This rail joins two legs of a swinging table frame at mid-height and carries its lower hinge. Datum: midway between the legs, at the rail's centre height. Seen from the outer side, x runs to the right. The leg axes are at x = ±330 mm. Each leg's facing side is 16.9 mm from its axis at datum height and leans 0.89 degrees, so that the gap narrows upwards. The leg is 34 mm thick there, with a flat nearly 22 mm wide.

A steel hinge plate, 3 mm thick, screws to the rail's inner side, which must lie 11 mm from the plane of the leg axes. The pin is at x = 212. Holes for 4 mm screws are at x = 175 and 196, 14 mm above and below datum. Take 800 N downwards at the pin as the worst case.

On the outer side a hanging panel leaves 25 mm from the axis plane. Diners' shins are close by, so keep it under 70 mm high. It's seen with teak furniture. 4,000 a year.

The hinge's load sits near one leg, so the rail is a beam 660 mm long with 800 N at 118 mm from its end: 78 N·m. Set on edge, a 52 x 22 mm section keeps that to about 8 MPa, which is light work for solid teak, and it stays slim beside people's shins.

The 22 mm thickness puts the inner side at 11 mm from the axes, as the hinge needs. Its long edges have a 2 mm radius, and its ends land almost wholly on the legs' flats.

The ends are sawn at 0.89 degrees to sit tight on the leaning legs, which makes the rail about 626 mm long. Two 10 x 60 dowels at each end, 28 mm apart, go 35 mm into the rail and 25 mm into the leg. The nearer pair takes 657 N, a bearing pressure of 1.3 MPa.

Hinge screws 20 mm long enter 17 mm and leave 5 mm, so the outer face stays clean. The rail is moulded, crosscut and bored in a jig.

The model, in OpenSCAD:

```openscad
// Lower rail.

$fn = 96;

HEIGHT = 740;
BOARD = 18;
UNDER = HEIGHT - BOARD;
BOX_L = 415;
ARRIS_R = 2; // on the rail's long edges
LEG_X = 330;
LEG_W = 44;
FOOT_W = 22;
GLIDE_H = 5;
HEADROOM = 0.5;
RAIL_H = 52;
RAIL_T = 22;
LOWER_Z = 384;
LEG_H = UNDER - HEADROOM - 2 * GLIDE_H;
TAPER = (LEG_W - FOOT_W) / 2 / LEG_H;
BUTT_T = 3;
PIN_HEAD_D = 8;
BUTT_HOLES = [for (u = [16, 37], v = [-14, 14]) [u, v]];
PIVOT_X = (BOX_L + PIN_HEAD_D + 1) / 2;
RAIL_SCREW = [4, 20];
WIDE_PILOT_D = 2.8;
CLEARANCE = 0.5;
GATE_DOWEL = [10, 25, 35];
GLUE_ROOM = 0.5;
DOWEL_PAIR = [-14, 14];
OVERRUN = 1; // of a cutter outside the face, as the ends slope

// How far the tapered face of a leg lies from its axis, at a height above the floor.
function leg_face(z) = FOOT_W / 2 + TAPER * (z - GLIDE_H);

module bore(d, depth) {
    translate([0, 0, -OVERRUN])
        cylinder(d = d, h = OVERRUN + depth);
}

module end_hole(dowel) {
    bore(dowel[0], dowel[2] + GLUE_ROOM);
}

// For a screw that first passes through so much of another piece.
module pilot(screw, through) {
    bore(WIDE_PILOT_D, screw[1] - through + CLEARANCE);
}

module rail_holes(z) {
    for (s = [-1, 1], v = DOWEL_PAIR)
        translate([s * (LEG_X - leg_face(z + v)), 0, v])
            rotate([0, -90 * s, 0])
                end_hole(GATE_DOWEL);

    for (hole = BUTT_HOLES)
        translate([PIVOT_X - hole[0], RAIL_T / 2, hole[1]])
            rotate([90, 0, 0])
                pilot(RAIL_SCREW, BUTT_T);
}

module rail(z, thickness) {
    // The sloping ends run on past the long faces.
    reach = RAIL_H / 2 + OVERRUN;
    bottom = LEG_X - leg_face(z - reach);
    top = LEG_X - leg_face(z + reach);

    intersection() {
        rotate([90, 0, 90])
            linear_extrude(height = 2 * LEG_X, center = true)
                offset(r = ARRIS_R)
                    square([thickness - 2 * ARRIS_R, RAIL_H - 2 * ARRIS_R], center = true);

        rotate([90, 0, 0])
            linear_extrude(height = thickness + 2 * OVERRUN, center = true)
                polygon([[-bottom, -reach], [bottom, -reach], [top, reach], [-top, reach]]);
    }
}

difference() {
    rail(LOWER_Z, RAIL_T);
    rail_holes(LOWER_Z);
}
```
